Design the short input shaft of a robot's tool-flange reducer, please. It takes its drive from a mitre gear; measure everything from that gear's apex.

The gear has an 8 mm bore that begins at 8.7 mm, its hub ends at 19 mm, and a 3 mm cross pin goes through at 16. Two 15 × 28 × 7 ball bearings sit at 35 to 42 and 57 to 64 mm. Their outer rings are held between a housing shoulder behind and a circlip ahead. The reducer's wave generator has a hub 16 mm long, from 68 to 84, with a 12 mm bore and a keyway for a 4 mm key. It must be clamped without play, and can only be fastened from the front.

Torque is about 2 N m, reversing, at up to 4,600 rpm, in grease. 400 a year.

The neighbours set a row of diameters that grow to the middle, so this is a plain turned shaft in C45 with ground seats, 74.5 mm long.

The gear's 8 mm nose is the weakest place: 16 × 2,000/(π × 8³) = 20 MPa in torsion before the pin hole. The tooth force, 2,000/9.5 = 210 N at 9.5 mm from the apex, also bends it: 32 × 210 × 9.5/(π × 8³) = 40 MPa at the 19 mm step, reversing with every turn. Together that is √(40² + 3 × 20²) = 53 MPa. Even three times as much at the pin hole and the step's corner stays well under the 250 MPa or so that C45 stands in reversed bending, so it needs no hardening.

An 18 mm collar fills the 15 mm between the bearings. Their inner rings rest against it, so the housing's shoulder and circlip locate the shaft both ways.

At 68 mm the shaft steps from 15 to 12 mm, and the wave generator's hub stops against that shoulder. The shaft ends at 83.5, 0.5 mm inside the hub. A washer under an M4 screw therefore presses on the hub and not on the shaft. A 4 × 4 × 12 key carries the torque. The M4 thread is 10 mm deep.

CAD program (CadQuery, mm):

```python
"""Nose shaft. Reducer 6's wave generator is keyed on it, and clamped between its shoulder and an end washer."""

import cadquery as cq

LEAD_IN = 0.3
SLIP = 0.04  # play of a pilot or a sliding seat, taken off the shaft
KEY_GRIP = 0.02  # interference of a key in its seat
BEARING_BORE, BEARING_WIDE = 15, 7  # 6902
RING_GRIP = 0.01
JOURNAL = BEARING_BORE + RING_GRIP  # k5
PIN_D = 3
END_M = 4
END_THREAD = 10
END_GAP = 0.5

REDUCER_BORE, REDUCER_INPUT_Z = 12, -24
BEVEL_BACK, BEVEL_PIN = 19, 16  # measured from the apex
NOSE_X = 92
NOSE_BEARINGS = (35, 57)
KEY_W, KEY_H, KEY_LENGTH, KEY_SUNK = 4, 4, 12, 2.5  # DIN 6885 A

SMALL_BORE = 8
SMALL_START = 9
NOSE_SHOULDER, GENERATOR_HUB = NOSE_X + REDUCER_INPUT_Z, 16
NOSE_KEY_Z, NOSE_END = NOSE_SHOULDER + GENERATOR_HUB / 2, NOSE_SHOULDER + GENERATOR_HUB - END_GAP


def step(d, z0, z1, corners):
    """One step of the shaft, with the selected outside corners chamfered."""
    return cq.Workplane("XY", origin=(0, 0, z0)).circle(d / 2).extrude(z1 - z0).edges(corners).chamfer(LEAD_IN)


near, far = NOSE_BEARINGS
shaft = (
    step(SMALL_BORE - SLIP, SMALL_START, BEVEL_BACK, "<Z")
    .union(step(JOURNAL, BEVEL_BACK, near + BEARING_WIDE, "<Z"))
    .union(step(BEARING_BORE + 3, near + BEARING_WIDE, far, "%CIRCLE"))
    .union(step(JOURNAL, far, NOSE_SHOULDER, ">Z"))
    .union(step(REDUCER_BORE - SLIP, NOSE_SHOULDER, NOSE_END, ">Z"))
)

cross_hole = cq.Workplane("YZ", origin=(0, 0, BEVEL_PIN)).circle(PIN_D / 2).extrude(20, both=True)

# the key's seat, on the +X side
keyseat = (
    cq.Workplane("YZ", origin=(REDUCER_BORE / 2 - KEY_SUNK, 0, NOSE_KEY_Z))
    .slot2D(KEY_LENGTH, KEY_W - KEY_GRIP, 90)
    .extrude(KEY_H)
)

end_thread = cq.Workplane("XY", origin=(0, 0, NOSE_END)).circle(END_M / 2).extrude(-END_THREAD)

result = shaft.cut(cross_hole).cut(keyseat).cut(end_thread)
```
